- Holds a 7.7 kg worm gearmotor beside a chassis rail; the gearmotor drives one track of a mower.
- Datum: the output shaft's axis.
- Gearbox face: spigot 70 across and 2.5 high, with four M8 threads, 14 deep, on an 85 circle at 45° to the horizontal.
- Two round bosses come through the rail towards the plate, 49.5 ahead of and behind the axis. Each is 25 across and ends in a pilot 16 across and 5 long.
- The rail is 50 high, centred on the axis, and lies 41 outboard of the plate. The gearbox must come off without removing the rail or the plate.
- Reaction torque: 80 N m at peak, in both directions.
- Damp and vibration; 600 a year.

Everything mates in one plane, so a flat plate is enough: 6 mm S235, laser-cut, with the four gearbox screw holes drilled. The outline wraps a 111 mm disc and two ears of 20 mm radius round the bosses, 139 long overall.

The 70.4 hole centres the gearbox on its spigot. The 9 mm screw holes lie 30 above and below the axis, which is 5 beyond the rail's edges. A straight 6 mm key therefore passes the rail and reaches the screws from outboard. They keep 8.5 mm of metal outside them, but only 2.8 towards the spigot hole.

The 16 mm holes take the boss pilots, which end 1 mm below the face and leave room for the weld. At 99 apart, the bosses take 80 / 0.099 = 810 N each.

CAD program (build123d, mm):

```python
"""Motor plate."""

from math import acos, atan2, cos, degrees, dist, radians, sin
from build123d import *

SIDES = (-1, 1)  # left, right
CLEAR = {3: 3.4, 4: 4.5, 5: 5.5, 6: 6.6, 8: 9, 10: 11, 12: 13, 14: 15.5}  # clearance holes
GEARBOX_PCD = 85
GEARBOX_SPIGOT = 70
MOTOR_PLATE_T = 6
UNIT_SPAN = 99
DRIVE_BOSS_PILOT = 16


def polar(r, angle):
    return r * cos(radians(angle)), r * sin(radians(angle))


def loop_normals(wheels):
    """Directions, in degrees, of the outward normals of a belt's runs round (u, v, radius) wheels, anticlockwise."""
    return [degrees(atan2(b[1] - a[1], b[0] - a[0]) - acos((a[2] - b[2]) / dist(a[:2], b[:2]))) for a, b in zip(wheels, wheels[1:] + wheels[:1])]


def loop_parts(wheels, out):
    """Each wheel with the normal at which the belt leaves it, the run's length, and the wrap on the next wheel."""
    normals, parts = loop_normals(wheels), []
    for k, a in enumerate(wheels):
        b, n = wheels[(k + 1) % len(wheels)], normals[k]
        run = (dist(a[:2], b[:2]) ** 2 - (a[2] - b[2]) ** 2) ** 0.5
        wrap = (normals[(k + 1) % len(wheels)] - n) % 360
        parts.append((a, b, n, run, wrap, radians(wrap) * (b[2] + out)))
    return parts


GEARBOX_BOLTS = [polar(GEARBOX_PCD / 2, 45 + 90 * k) for k in range(4)]


def belt_face(wheels, out=0):
    """All that a belt round these wheels encloses, grown by out."""
    with BuildSketch() as sketch:
        with BuildLine():
            for a, b, n, _, wrap, _ in loop_parts(wheels, out):
                at = lambda wheel, angle: Vector(wheel[:2]) + Vector(polar(wheel[2] + out, angle))
                Line(at(a, n), at(b, n))
                ThreePointArc(at(b, n), at(b, n + wrap / 2), at(b, n + wrap))
        make_face()
    return sketch.sketch


with BuildPart() as plate:
    with BuildSketch():
        for s in SIDES:
            add(belt_face([(0, 0, GEARBOX_PCD / 2 + 13), (s * UNIT_SPAN / 2, 0, 20)]))
        Circle(GEARBOX_SPIGOT / 2 + 0.2, mode=Mode.SUBTRACT)
        with Locations(*GEARBOX_BOLTS):
            Circle(CLEAR[8] / 2, mode=Mode.SUBTRACT)
        with GridLocations(UNIT_SPAN, 0, 2, 1):
            Circle(DRIVE_BOSS_PILOT / 2, mode=Mode.SUBTRACT)
    extrude(amount=MOTOR_PLATE_T)

result = plate.part
```
